Two thumb switches steer an underwater vehicle from a hand-held box on the pool deck. Design the cover that closes this box and steadies the switches. Positions are from the box's centre.

- Box rim: 110 x 100 mm outside with 5 mm corners, and 106 x 96 mm inside. Posts fill its inside corners, 8 mm from each outer face.
- Fixing points: four posts on 100 x 90 mm, for 2.9 mm tapping screws.
- Switches: 24 mm to each side and 6 mm toward the back. They stand on a circuit board in the box, with their bodies level with the rim. Each has an M6 bush that rises 9 mm above the rim and takes a nut 2 mm thick.
- At the middle of the back wall, a cable nut reaches to 2.6 mm below the rim.
- Splashes, sun and thumbs; the cover must not slide on the rim while the screws go in.
- Yearly need: 5,000.

A flat ABS plate, injection moulded, covers the rim at 110 x 100 mm. At 2 mm thick it leaves 9 - 2 - 2 = 5 mm of each switch's bush above its nut, so the nut always has full thread. The switch holes are 6.4 mm, which lets the plate drop over two bushes that are already soldered in place.

Four lips underneath stop it from sliding. Each is 60 mm long and 1.2 mm thick, and stands 0.25 mm inside its wall. At that length they end well short of the corner posts. They hang only 2 mm down, because the cable nut reaches to 2.6 mm below the rim.

The screw holes are 3.2 mm, free on a 2.9 mm screw, so the threads bite only in the posts. The top edge is rounded by 1 mm for the hands, and edge and lips have 1 degree of draft.

The part in build123d (millimetres):

```python
"""Lid."""

from build123d import *

BOX_W = 110
BOX_D = 100
BOX_WALL = 2
BOX_R = 5
BOX_DRAFT = 1
SCREW_HOLE_D = 3.2
LIP_H, LIP_T, LIP_L = 2, 1.2, 60
SWITCH_HOLE_D = 6.4
TOGGLE_X = 24
TOGGLE_Y = -6
LID_SCREWS = BOX_W - 2 * BOX_R, BOX_D - 2 * BOX_R


def lid_moulding():
    with BuildPart() as lid:
        with BuildSketch():
            RectangleRounded(BOX_W, BOX_D, BOX_R)
        extrude(amount=BOX_WALL, taper=BOX_DRAFT)
        fillet(lid.edges().group_by(Axis.Z)[-1], BOX_WALL / 2)
        inset = 2 * BOX_WALL + LIP_T + 0.5
        with BuildSketch():  # lips that locate it between the walls
            with GridLocations(BOX_W - inset, 0, 2, 1):
                Rectangle(LIP_T, LIP_L)
            with GridLocations(0, BOX_D - inset, 1, 2):
                Rectangle(LIP_L, LIP_T)
        extrude(amount=-LIP_H, taper=BOX_DRAFT)
        with GridLocations(*LID_SCREWS, 2, 2):
            Hole(SCREW_HOLE_D / 2)
    return lid.part


with BuildPart() as lid:
    add(lid_moulding())
    with Locations((-TOGGLE_X, TOGGLE_Y), (TOGGLE_X, TOGGLE_Y)):
        Hole(SWITCH_HOLE_D / 2)

result = lid.part
```
